A motor hangs beside a drone's hull, with its propeller underneath. This part carries it. Datum: the belly's underside on the centreline; x outboard, z up, in mm.

- Motor axis: through x 50.5, z 4.3 (point P), top leaning 7 degrees outboard.
- Motor: mounting face 4.8 below P along the axis, three M1.4 screws on a circle of 8.5, driven from above. Its base, with a bearing in it, covers the middle 6.4 of that face and reaches 5.9 from the axis at each screw. Its bell, 17.2 across, spins from 7.3 below P.
- Propeller: 70 across. Within its radius keep to 13 below P.
- Hull: 1.4 mm screws from below at x 9.5 and 14.8. The belly ends at x 20.2, and the flank leans outward above it.
- Three wires, 0.85 thick, run from the motor to a port in the flank at z 5.2, stacked 2.75 high.
- A separate cover closes the top, on a plane 2 below P that tilts 14 degrees down outboard.
- Load: 1.3 N upward and 8.9 mN m at full power. Salt water must rinse through.
- 50,000 a year.

The thrust is small: 1.3 N x 30 mm is 39 N mm at the belly's edge. Even if the outer screw took it alone, 5.4 mm from that edge, it would see about 7 N. Wires, screws and the spinning bell therefore set the shape, and glass-filled nylon keeps it stiff.

The motor sits in a cup about 17.5 mm across. Its 1 mm floor has three screw holes, a drain slot and a 4.2 mm hole in the middle, for the shaft's end. The cup ends 0.3 mm above the bell.

The beam is a channel, open at the top, so the wires are laid in from above. It is 4.4 mm wide with 0.9 mm walls, and widens to 7.4 mm at the hull. A cross wall closes its deeper part there.

A foot 3.2 mm thick runs under the belly for the two screws. The mould opens along the motor's axis, so the screw holes, which stand 7 degrees off it, widen upward to release their pins.

Two slots of 1.5 x 4 mm, cut along the motor's axis, let salt water rinse through. The motor's base and bearing cover the middle hole, so without the slots water would stay about 1.7 mm deep at the cup's outboard side, and 2.9 mm deep in the channel's deeper part. Both floors fall outboard with the motor's lean, so each slot lies at its floor's low end: one crosswise in the cup's floor, 6.8 mm outboard of the axis and just clear of the motor's base, and one lengthwise in the deeper channel's floor, from 11 to 15 mm inboard of the axis.

The part in build123d (millimetres):

```python
"""Front left arm. Its origin is P, with z up the motor's axis; the hull is given in the aircraft's frame, where the belly's underside lies at z 28 and P at y -40."""

import functools
import math
from build123d import *

WALL = 1.0
DRAFT = 0.02  # lean of faces along a mould's pull, 1.15 degrees
CLEAR_D = 1.6
SEAM_Z = 40.5
HALF_W, PLAN_TAPER, FLANK_LEAN = 24, 0.01, 0.06
TAIL_FROM_Y, TAIL_Y, TAIL_R = 53.7, 78.3, 23.2
BELLY_Z = 28
CHINE_Z = 39
BOW_Y = -78
CHIN = ((-74.5, 28), (-78, 32.5))
BELLY_HALF_W, BELLY_TAIL_Y = (21.3, 18.3), 79.5  # at the bow and at the tail
POD_X, POD_Y, POD_Z, POD_R, POD_LEAN, GUARD_LEAN = 50.5, 40, 32.3, 8.8, 7, 14
CAP_H, POD_H, MOUNT_Z = 2, 7, -4.8  # down the motor's axis from the cap's top
ARM_W, ARM_DEPTH, ARM_WALL, REAR_SWEEP = 4.4, 10.1, 0.9, 24
ARM_SCREW_X, FOOT_X, FOOT_T, FOOT_TAPER, FOOT = (9.5, 14.8), 7.2, 3.2, 4.5, [(-3.5, 0.8), (0.5, 4), (14, 4)]  # half the foot's outline, along the arm from its inner screw
ARM_ROOT_W, ARM_FLARE, ARM_BULKHEAD = 7.4, (7, 1.5), 2.4  # under the hull's flank an arm widens to its foot, from and to that far off the belly's edge, and is shut by a wall
MOUNT_PCD = 8.5
DRAIN, CUP_DRAIN_X, CHANNEL_DRAIN_X = (4, 1.5), 6.8, -13  # slots at the low ends of both floors, and their middles from the motor's axis
BOTH = (1, -1)


def sin(degrees):
    return math.sin(math.radians(degrees))


def cos(degrees):
    return math.cos(math.radians(degrees))


def tan(degrees):
    return math.tan(math.radians(degrees))


def ruled(*wires):
    return Solid.make_loft(list(wires), ruled=True)


def across(points, x0=-40, x1=40):
    """A prism along x through (y, z) corners."""
    return Solid.extrude(Face(Wire.make_polygon([(x0, y, z) for y, z in points])), (x1 - x0, 0, 0))


def slab(x0, x1, y0, y1, z0, z1):
    return Solid.make_box(abs(x1 - x0), abs(y1 - y0), abs(z1 - z0), Plane((min(x0, x1), min(y0, y1), min(z0, z1))))


def rounded(corners, r):
    """A closed outline with rounded corners."""
    face = Face(Wire.make_polygon(corners))
    return (face.fillet_2d(r, face.vertices()) if r else face).outer_wire()


def frame(x0, x1, y0, y1, z, r):
    return rounded([(x0, y0, z), (x1, y0, z), (x1, y1, z), (x0, y1, z)], r)


def post(start, end, d, lean=-DRAFT):
    """A round boss or core pin, d across at start, which grows by lean a side toward end."""
    way = Vector(end) - Vector(start)
    on = Plane(start, z_dir=way)
    return Solid.make_cone(d / 2, d / 2 + lean * way.length, way.length, on) if lean else Solid.make_cylinder(d / 2, way.length, on)


def flank(y, z):
    """Half the body's width."""
    return HALF_W - PLAN_TAPER * y - FLANK_LEAN * (z - SEAM_Z)


def plan(z, front_y, front_w, rear_w, tail_y, tail_r):
    """A level outline of the body: straight sides and a round tail."""
    half = [(rear_w, TAIL_FROM_Y), (0.72 * rear_w + 0.28 * tail_r, (TAIL_FROM_Y + tail_y) / 2), *((tail_r * cos(a), tail_y + tail_r * sin(a)) for a in (8, 35, 62))]
    points = [*half, (0, tail_y + tail_r), *((-x, y) for x, y in half[::-1])]
    tail = Edge.make_spline([Vector(x, y, z) for x, y in points], [Vector(-PLAN_TAPER, 1, 0), Vector(-PLAN_TAPER, -1, 0)], parameters=[0, 12, 27, 37, 47, 57, 67, 77, 87, 102, 114], scale=False)
    corners = [(-rear_w, TAIL_FROM_Y, z), (-front_w, front_y, z), (front_w, front_y, z), (rear_w, TAIL_FROM_Y, z)]
    return Wire([tail, *(Edge.make_line(a, b) for a, b in zip(corners, corners[1:]))])


def hull_plan(z, inset):
    up = min((z - BELLY_Z) / (CHINE_Z - BELLY_Z), 1)
    mix = lambda low, high: low + (high - low) * up
    (front, rear), level = BELLY_HALF_W, 1.12 * inset
    return plan(z, BOW_Y + inset + 0.01 * (SEAM_Z - z), mix(front, flank(BOW_Y, SEAM_Z)) - level, mix(rear, flank(TAIL_FROM_Y, SEAM_Z)) - level, mix(BELLY_TAIL_Y, TAIL_Y), mix(rear, TAIL_R) - level)


@functools.cache
def hull_skin(inset=0.0):
    """The hull from its belly up past its upper edge."""
    (y0, z0), (y1, z1) = CHIN
    back = inset * math.dist(*CHIN) / (z1 - z0)
    low, high = (2 * y0 - y1 + back, 2 * z0 - z1), (2 * y1 - y0 + back, 2 * z1 - z0)
    with BuildPart() as body:
        add(ruled(hull_plan(BELLY_Z + inset, inset), hull_plan(CHINE_Z, inset), hull_plan(45 + inset, inset - 0.1)))
        add(across([low, high, (y1 - 5, high[1]), (y1 - 5, low[1])]), mode=Mode.SUBTRACT)  # the chin
    return body.part


def arm_y(x, rear):
    """Where an arm's middle crosses x."""
    return POD_Y - (POD_X - x) * tan(REAR_SWEEP) if rear else -POD_Y


def pod_place(side, rear):
    """The middle of a motor cap's top, with z up the motor's axis and x to the left."""
    return Location((side * POD_X, POD_Y if rear else -POD_Y, POD_Z), (0, side * POD_LEAN, 0))


def beam(rear, start, half_top, z_low, lean=0.045, top=5):
    """A tapering bar from the pod toward the hull, start millimetres from the motor's axis."""
    level = lambda z: frame(-48, -start - 0.02 * (top - z), -(w := half_top + lean * min(z + 1, top)), w, z, 0)
    return ruled(level(z_low), level(top)).rotate(Axis.Z, REAR_SWEEP if rear else 0)


def belly_edge(rear):
    """The x at which an arm leaves the belly."""
    return BELLY_HALF_W[0] + (BELLY_HALF_W[1] - BELLY_HALF_W[0]) * (arm_y(20, rear) - BOW_Y) / (TAIL_FROM_Y - BOW_Y) - 0.2


def root_flare(rear, lean=0.03, top=5):
    """The beam's wide end at the hull."""
    edge = (POD_X - belly_edge(rear)) / cos(REAR_SWEEP if rear else 0)
    half = [(ARM_FLARE[0] - edge, ARM_W / 2 - 0.4), (ARM_FLARE[1] - edge, ARM_ROOT_W / 2), (-48, ARM_ROOT_W / 2)]
    level = lambda z: Wire.make_polygon([(x, side * (w + lean * (z + POD_H)), z) for side in BOTH for x, w in half[::side]])
    return ruled(level(-ARM_DEPTH - FOOT_T), level(top)).rotate(Axis.Z, REAR_SWEEP if rear else 0)


def above_seam(drop=0.0):
    """All above the plane on which the cover sits, in the pod's frame."""
    return Rot(0, GUARD_LEAN - POD_LEAN, 0) * slab(-80, 40, -60, 60, -CAP_H - drop, 30)


def mount_holes(rear):
    """The motor's three screws; its leads leave between two of them, along the arm."""
    turn = REAR_SWEEP if rear else 0
    return [(MOUNT_PCD / 2 * cos(a + turn), MOUNT_PCD / 2 * sin(a + turn)) for a in (0, 120, 240)]


def arm_channel(rear):
    """Shallow from the pod to the hull for the wires, and deeper between the pod and the root's wall."""
    beyond = lambda x: pod_place(1, rear).inverse() * Pos(belly_edge(rear) + x, 0, BELLY_Z) * Rot(0, POD_LEAN - 1, 0) * slab(0, 80, -60, 60, -30, 30)
    return [beam(rear, 6.2, ARM_W / 2 - ARM_WALL, -POD_H + ARM_WALL - 0.2) & beyond(-0.7), beam(rear, POD_R + 1.4, ARM_W / 2 - ARM_WALL + 0.02, -ARM_DEPTH + ARM_WALL) & beyond(ARM_BULKHEAD)]


def arm_screw_holes(rear, d=CLEAR_D):
    """They widen upward, so that their pins draw along the motor's axis."""
    return [pod_place(1, rear).inverse() * post((x, arm_y(x, rear), BELLY_Z - FOOT_T - 0.05), (x, arm_y(x, rear), BELLY_Z + 1), d, tan(POD_LEAN + 1)) for x in ARM_SCREW_X]


@functools.cache
def left_arm(rear):
    """The +x arm, in its pod's frame: a cup for the motor, a channel for its leads, a foot under the hull."""
    to_pod, edge = pod_place(1, rear).inverse(), belly_edge(rear)
    with BuildPart() as foot:
        with BuildSketch(Plane(Pos(ARM_SCREW_X[0], arm_y(ARM_SCREW_X[0], rear), BELLY_Z + 0.5) * Rot(0, 0, REAR_SWEEP if rear else 0))):
            Polygon(*((u, -v) for u, v in FOOT), *FOOT[::-1], align=None)
        extrude(amount=-FOOT_T - 0.5, taper=FOOT_TAPER)
        with BuildSketch(Plane.XZ):  # its end follows the hull's flank
            Polygon((edge - 1.5, BELLY_Z - 4), (edge + 9, BELLY_Z - 4), (edge + 9, BELLY_Z + 4), (edge + 1.5, BELLY_Z + 4), align=None)
        extrude(amount=60, both=True, mode=Mode.SUBTRACT)
        add(slab(0, FOOT_X, -60, 60, 0, 60), mode=Mode.SUBTRACT)
    with BuildPart() as arm:
        add(post((0, 0, -POD_H), (0, 0, 1), 2 * POD_R - 0.2, DRAFT))
        add([beam(rear, 5, ARM_W / 2 - 0.04, 0.05 - POD_H), beam(rear, POD_R + 0.5, ARM_W / 2, -ARM_DEPTH - FOOT_T), root_flare(rear)])
        add(slab(-80, 0, -60, 60, -30, -ARM_DEPTH) & to_pod * slab(-10, 80, -60, 60, 0, BELLY_Z - FOOT_T), mode=Mode.SUBTRACT)  # leaves a keel that runs level into the screwed foot
        add(to_pod * slab(-10, edge - 2.2, -60, 60, 0, 60), mode=Mode.SUBTRACT)
        add(to_pod * foot.part)
        add(arm_channel(rear), mode=Mode.SUBTRACT)
        add([above_seam(), to_pod * hull_skin()], mode=Mode.SUBTRACT)
        add(post((0, 0, MOUNT_Z + WALL), (0, 0, 2), 2 * (POD_R - WALL) - 0.1, DRAFT), mode=Mode.SUBTRACT)
        add(post((0, 0, MOUNT_Z), (0, 0, -POD_H - 1), 2 * (POD_R - WALL) - 0.2, DRAFT), mode=Mode.SUBTRACT)
        with BuildSketch(Plane.XY.offset(MOUNT_Z - 1)):
            Circle(2.1)  # clears the shaft's clip
            with Locations(*mount_holes(rear)):
                Circle(0.78)
            with Locations((CUP_DRAIN_X, 0)):
                SlotOverall(*DRAIN, rotation=90)  # drains the cup beside the motor's base
        extrude(amount=3, mode=Mode.SUBTRACT)
        with BuildSketch(Plane.XY.offset(-ARM_DEPTH - 1) * Rot(0, 0, REAR_SWEEP if rear else 0)):
            with Locations((CHANNEL_DRAIN_X, 0)):
                SlotOverall(*DRAIN)  # drains the channel's deeper part
        extrude(amount=ARM_WALL + 2, mode=Mode.SUBTRACT)
        add(arm_screw_holes(rear), mode=Mode.SUBTRACT)
    return arm.part


result = left_arm(False)
```
